Design the propeller for the two rotors of a heavy-lift quadcopter that turn anticlockwise, seen from above.

- Disc: 330 mm in diameter.
- Thrust: 38 N in hover with full payload, 57 N for short climbs; strong enough for 85 N at 11,840 rpm.
- The motor gives 1.1 N m steadily and 2.1 N m at peak.
- The craft must fly level at 100 km/h.
- Seat: a flat, grooved face 20 mm across, with a 6 mm stud in the middle. The stud takes hubs from 8 to 17 mm high.
- Round the seat, the motor's top slopes down by 2 mm toward its rim, which is 50 mm across. It turns with the propeller, and the blades must clear it.
- An M6 flange nut, 14.2 mm across, clamps it with about 2.5 kN. That grip must carry the torque.
- Users change it in the field. 1,000 a year.

Blades of this shape, wanted alike by the thousand, are a moulding, and glass-filled PA6 gives stiffness with some toughness.

Speed sets the pitch. Eight inches at 11,840 rpm is 0.203 × 197 = 40 m/s, or 144 km/h, which leaves room above 100 km/h. Three blades put enough area into the fixed disc with a widest chord of about 28 mm. Thrust is still to be tested.

Sections thin from 4.7 mm near the hub to 1.2 mm at the tip, and swell toward the hub, where pull and bending are greatest. Both edges end in an upright land of 0.9 mm, which the melt can fill and where the mould parts.

The hub is 24 mm across and 11 mm high, with 1° of draft each way from its middle. Four pockets from above and four from below, offset by 45°, keep its walls even. The bore is 6.1 mm. With friction of 0.2 the seat alone holds 2,500 × 0.2 × 7.2 mm = 3.6 N m, above the peak torque.

The mirrored propeller of the two clockwise rotors fits the same stud, and a propeller on the wrong motor pushes down and tips the craft over at take-off. So the upper side of each blade carries "13 x 8 CCW" near the hub, in letters 3 mm high and raised by 0.3 mm. They also show which side goes up, and as all three blades have them, they don't upset the balance. The designer of the mirrored propeller is asked for "13 x 8 CW" in the same size and place, added after the mirroring, which would reverse the letters.

CAD program (FreeCAD, mm):

```python
"""Propeller CCW."""

import math
import FreeCAD as App
import Part
from FreeCAD import Vector

SHAFT_D = 6
HUB_D, HUB_H = 24, 11
BLADES, PROP_DRAFT, PROP_PLAY, BLADE_LAND = 3, 1, 0.1, 0.9  # blunt edges that the melt can fill
POCKETS, POCKET_D, POCKET_R, POCKET_DEPTH = 4, 5, 7.8, 6
CORING_D = 4  # from below, between the pockets
BLEND_R = (10, 30)  # between these radii the sections curve round the hub, and swell into it
BLADE = [
    (6, 10, 1.6, -9.5, -3.4, 8, 0.45),
    (11.5, 8.9, 2.1, -8.1, -3.4, 6.6, 0.4),
    (16, 8.2, 2.7, -8.2, -3.8, 5.2, 0.35),
    (21, 8.4, 3.2, -9.6, -4.6, 4.7, 0.3),
    (26, 8.8, 3.5, -11, -5.2, 4.4, 0.2),
    (32, 9.2, 3.8, -12.3, -5.9, 4.1, 0.15),
    (44, 9.6, 4, -14.2, -6.7, 3.6, 0.05),
    (60, 10, 4, -15.5, -6.8, 3, 0),
    (80, 10, 3.8, -14, -5.2, 2.7, 0),
    (100, 9.5, 3.4, -11.5, -3.2, 2.4, 0),
    (120, 8, 3, -9, -1.5, 2, 0),
    (140, 6.5, 2.6, -6.5, -0.4, 1.7, 0),
    (155, 5, 2.3, -4, 0.4, 1.4, 0),
    (165, 3, 2, -2, 1, 1.2, 0),
]
AEROFOIL = [(0, 0), (0.08, 0.55), (0.3, 1), (0.65, 0.7), (1, 0)]  # share of the chord, share of the camber
MARK, MARK_SIZE, MARK_AT, MARK_RISE = "13 x 8 CCW", 4.2, (36, 4, 2.7), 0.3  # capitals 3 high; the letters start inside the blade

# DejaVu Sans Bold in hundredths of the letter size: advance, then outlines with the outer one first.
# A tuple is a corner; a list is a smooth curve, with every second point a control point.
LINE_MIDDLE = 34.62  # above the baseline
GLYPHS = {
    " ": (34.81, []),
    "1": (69.58, [[
        (11.719, 12.984), (28.328, 12.984), (28.328, 60.109), (11.281, 56.594), (11.281, 69.391), (28.219, 72.906),
        (46.094, 72.906), (46.094, 12.984), (62.703, 12.984), (62.703, 0), (11.719, 0),
    ]]),
    "3": (69.58, [[
        [(46.578, 39.312), (53.953, 37.406), (57.781, 32.688), (61.625, 27.984), (61.625, 20.703), (61.625, 9.859),
         (53.312, 4.219), (45.016, -1.422), (29.109, -1.422), (23.484, -1.422), (17.844, -0.516), (12.203, 0.391), (6.688, 2.203)],
        [(6.688, 16.703), (11.969, 14.062), (17.156, 12.719), (22.359, 11.375), (27.391, 11.375), (34.859, 11.375),
         (38.844, 13.953), (42.828, 16.547), (42.828, 21.391), (42.828, 26.375), (38.75, 28.938), (34.672, 31.5), (26.703, 31.5)],
        (19.188, 31.5), (19.188, 43.609),
        [(27.094, 43.609), (34.188, 43.609), (37.641, 45.828), (41.109, 48.047), (41.109, 52.594), (41.109, 56.781),
         (37.734, 59.078), (34.375, 61.375), (28.219, 61.375), (23.688, 61.375), (19.047, 60.344), (14.406, 59.328), (9.812, 57.328)],
        [(9.812, 71.094), (15.375, 72.656), (20.844, 73.438), (26.312, 74.219), (31.594, 74.219), (45.797, 74.219),
         (52.844, 69.547), (59.906, 64.891), (59.906, 55.516), (59.906, 49.125), (56.531, 45.047), (53.172, 40.969), (46.578, 39.312)],
    ]]),
    "8": (69.58, [
        [
            [(21.094, 38.812), (14.453, 40.828), (11.078, 44.969), (7.719, 49.125), (7.719, 55.328), (7.719, 64.547),
             (14.594, 69.375), (21.484, 74.219), (34.812, 74.219), (48.047, 74.219), (54.922, 69.406), (61.812, 64.594),
             (61.812, 55.328), (61.812, 49.125), (58.422, 44.969), (55.031, 40.828), (48.391, 38.812)],
            [(48.391, 38.812), (55.812, 36.766), (59.594, 32.156), (63.375, 27.547), (63.375, 20.516), (63.375, 9.672),
             (56.172, 4.125), (48.969, -1.422), (34.812, -1.422), (20.609, -1.422), (13.359, 4.125), (6.109, 9.672),
             (6.109, 20.516), (6.109, 27.547), (9.891, 32.156), (13.672, 36.766), (21.094, 38.812)],
        ],
        [[(34.812, 32.625), (29.547, 32.625), (26.703, 29.734), (23.875, 26.859), (23.875, 21.484), (23.875, 16.109),
          (26.703, 13.25), (29.547, 10.406), (34.812, 10.406), (40.047, 10.406), (42.828, 13.25), (45.609, 16.109),
          (45.609, 21.484), (45.609, 26.906), (42.828, 29.766), (40.047, 32.625), (34.812, 32.625)]],
        [[(25.484, 53.422), (25.484, 49.078), (27.906, 46.734), (30.328, 44.391), (34.812, 44.391), (39.203, 44.391),
          (41.594, 46.734), (44, 49.078), (44, 53.422), (44, 57.766), (41.594, 60.078), (39.203, 62.406),
          (34.812, 62.406), (30.328, 62.406), (27.906, 60.062), (25.484, 57.719), (25.484, 53.422)]],
    ]),
    "C": (73.39, [[
        [(67, 4), (61.812, 1.312), (56.203, -0.047), (50.594, -1.422), (44.484, -1.422), (26.266, -1.422),
         (15.625, 8.766), (4.984, 18.953), (4.984, 36.375), (4.984, 53.859), (15.625, 64.031), (26.266, 74.219),
         (44.484, 74.219), (50.594, 74.219), (56.203, 72.844), (61.812, 71.484), (67, 68.797)],
        [(67, 53.719), (61.766, 57.281), (56.688, 58.938), (51.609, 60.594), (46, 60.594), (35.938, 60.594),
         (30.172, 54.141), (24.422, 47.703), (24.422, 36.375), (24.422, 25.094), (30.172, 18.641), (35.938, 12.203),
         (46, 12.203), (51.609, 12.203), (56.688, 13.859), (61.766, 15.531), (67, 19.094)],
    ]]),
    "W": (110.3, [[
        (2.984, 72.906), (21, 72.906), (33.594, 19.922), (46.094, 72.906), (64.203, 72.906), (76.703, 19.922),
        (89.312, 72.906), (107.172, 72.906), (89.984, 0), (68.312, 0), (55.078, 55.422), (42, 0), (20.312, 0),
    ]]),
    "x": (64.5, [[
        (22.219, 27.984), (2.484, 54.688), (21, 54.688), (32.172, 38.484), (43.5, 54.688), (62.016, 54.688),
        (42.281, 28.078), (62.984, 0), (44.484, 0), (32.172, 17.281), (20.016, 0), (1.516, 0),
    ]]),
}


def turned(profile):
    """A solid of revolution about z from corners (radius, z)."""
    points = [Vector(r, 0, z) for r, z in profile]
    return Part.Face(Part.makePolygon(points + points[:1])).revolve(Vector(0, 0, 0), Vector(0, 0, 1), 360)


def blade_point(r, y, z):
    return Vector(math.sqrt(r**2 - y**2) if BLEND_R[0] < r < BLEND_R[1] else r, y, z)


def blade_section(r, lead_y, lead_z, trail_y, trail_z, thick, belly):
    """An aerofoil with a small upright land at each edge, where the mould parts."""
    camber = (thick - BLADE_LAND) * math.hypot(1, (lead_z - trail_z) / (lead_y - trail_y))
    sides = []
    for side, share in ((1, 1 - belly), (-1, belly)):
        points = [
            blade_point(r, lead_y + f * (trail_y - lead_y), lead_z + f * (trail_z - lead_z) + side * (BLADE_LAND / 2 + h * share * camber))
            for f, h in AEROFOIL
        ]
        spline = Part.BSplineCurve()
        spline.interpolate(Points=points, Parameters=[f**0.75 for f, _ in AEROFOIL])
        sides.append((spline.toShape(), points[0], points[-1]))
    (back, back_lead, back_trail), (face, face_lead, face_trail) = sides
    return Part.Wire([back, Part.makeLine(back_trail, face_trail), face, Part.makeLine(face_lead, back_lead)])


def blade():
    return Part.makeLoft([blade_section(*row) for row in BLADE], True, False, False, 8)


def smooth_curve(points):
    """A quadratic spline; its knots are spaced so that the pieces join smoothly."""
    knots = [0.0, 1.0]
    for before, joint, after in zip(points[1::2], points[2::2], points[3::2]):
        knots.append(knots[-1] + (knots[-1] - knots[-2]) * (after - joint).Length / (joint - before).Length)
    poles = [points[0]] + points[1::2] + [points[-1]]
    spline = Part.BSplineCurve()
    spline.buildFromPolesMultsKnots(poles, [3] + [1] * (len(knots) - 2) + [3], knots, False, 2)
    return spline.toShape()


def letter_face(outline, pen):
    """The face inside one outline of a letter that starts at pen."""
    scale = MARK_SIZE / 100
    runs = [
        [pen + Vector(x * scale, y * scale, 0) for x, y in (run if isinstance(run, list) else [run])]
        for run in outline
    ]
    edges = []
    for run, following in zip(runs, runs[1:] + runs[:1]):
        if len(run) > 1:
            edges.append(smooth_curve(run))
        if (following[0] - run[-1]).Length > 1e-6:
            edges.append(Part.makeLine(run[-1], following[0]))
    return Part.Face(Part.Wire(edges))


def lettering():
    """Tells the propeller's hand and its upper side; the letters follow the blade's back and leave the mould upright."""
    x, y, z = MARK_AT
    scale = MARK_SIZE / 100
    width = sum(GLYPHS[char][0] for char in MARK)
    pen = Vector(x - width / 2 * scale, y - LINE_MIDDLE * scale, z)
    letters = []
    for char in MARK:
        advance, outlines = GLYPHS[char]
        if outlines:
            faces = [letter_face(outline, pen) for outline in outlines]
            letter = faces[0].extrude(Vector(0, 0, HUB_H))
            for counter in faces[1:]:
                letter = letter.cut(counter.extrude(Vector(0, 0, HUB_H)))
            letters.extend(letter.Solids)
        pen = pen + Vector(advance * scale, 0, 0)
    raised = blade().translated(Vector(0, 0, MARK_RISE))
    return [solid for letter in letters for solid in letter.common(raised).Solids]


def hub_hollows():
    """What the upper and the lower mould half form in the hub; the hub's middle is z = 0."""
    slope, top = math.tan(math.radians(PROP_DRAFT)), HUB_H / 2
    pocket = Part.makeCone(POCKET_D / 2 - slope * POCKET_DEPTH, POCKET_D / 2, POCKET_DEPTH, Vector(POCKET_R, 0, top - POCKET_DEPTH))
    coring = Part.makeCone(CORING_D / 2, CORING_D / 2 - slope * POCKET_DEPTH, POCKET_DEPTH, Vector(POCKET_R, 0, -top))
    return [
        hollow.rotated(Vector(0, 0, 0), Vector(0, 0, 1), start + i * 360 / POCKETS)
        for hollow, start in ((pocket, 30), (coring, 75))
        for i in range(POCKETS)
    ]


top, rim = HUB_H / 2, HUB_D / 2
lean = top * math.tan(math.radians(PROP_DRAFT))
marked_blade = blade().fuse(lettering())  # on every blade, for balance
propeller = turned([(0, -top), (rim - lean, -top), (rim, 0), (rim - lean, top), (0, top)])
propeller = propeller.fuse([
    marked_blade.rotated(Vector(0, 0, 0), Vector(0, 0, 1), i * 360 / BLADES) for i in range(BLADES)
]).removeSplitter()
shaft = Part.makeCylinder((SHAFT_D + PROP_PLAY) / 2, 2 * HUB_H, Vector(0, 0, -HUB_H))
propeller = propeller.cut(hub_hollows() + [shaft]).removeSplitter()

result = propeller
Part.show(result)
```
